Each cutting head of a robotic mower spins three small swinging blades. This part carries them.

- Speed 2,700 rpm. The motor must bring it to rest within 2 s, so inertia counts.
- It sits on a plain 18 mm shaft, clamped between a shoulder 30 mm across and a washer 34 mm across.
- Three blades hang below it, evenly spaced, each on an insert with an M8 thread and a nut on top. A blade reaches 34.5 mm outward from its pivot and weighs about 5 g.
- Blade tips must run on a circle of 213 mm.
- At least 10 mm of each blade's end must cut outside this part; the rest should be shielded from above.
- Stones, wet grass, fertiliser.
- 2,400 a year.

The tip circle and the blade's reach fix the pivots: 106.5 - 34.5 = 72 mm from the centre. Round them I draw a plain disc of 186 mm. It leaves 13.5 mm of blade outside to cut, and 17 mm of metal between each pivot hole and the rim.

Aluminium keeps the inertia down. In 4.76 mm 5052 plate the disc weighs about 0.34 kg and has 1.5 × 10⁻³ kg m². Steel of the same thickness would have nearly three times that, and need far more braking torque.

Strength is no problem at speed: a 5.4 g blade pulls about 35 N at 283 rad/s. The thickness is there for stones, and for a firm seat under the inserts' nuts.

It is laser-cut with an 18.2 mm centre hole, which centres it on the shaft, and three 8.3 mm holes. A round, flat part with equal holes starts out balanced. Black anodising protects it from wet grass.

CAD program (build123d, mm):

```python
"""Blade disc."""

from math import cos, radians, sin, tan
from build123d import *

CUT = Mode.SUBTRACT
UP = (0, 0, 1)


def pierce(points, d, way=UP, reach=4):
    """Holes through the sheet at each point."""
    add([Solid.make_cylinder(d / 2, 2 * reach, Plane(Vector(p) - Vector(way) * reach, z_dir=way)) for p in points], mode=CUT)


def peg(at, way, d, length, draft=0, mode=Mode.ADD):
    """A round that stands on at; with draft it narrows toward its tip."""
    plane = Plane(at, z_dir=way)
    add(Solid.make_cone(d / 2, d / 2 - length * slope(draft), length, plane) if draft else Solid.make_cylinder(d / 2, length, plane), mode=mode)


def ring(r, count, start=0):
    return [(r * cos(radians(start + 360 * k / count)), r * sin(radians(start + 360 * k / count))) for k in range(count)]


def lying(points, z):
    return [(x, y, z) for x, y in points]


def slope(angle):
    return tan(radians(angle))


BLADE_R = 72
DISC_R, DISC_T, DISC_Z = 93, 4.76, 65.3

with BuildPart() as disc:
    peg((0, 0, DISC_Z), UP, 2 * DISC_R, DISC_T)
    pierce([(0, 0, DISC_Z)], 18.2, reach=6)
    pierce(lying(ring(BLADE_R, 3), DISC_Z), 8.3, reach=6)

result = disc.part
```
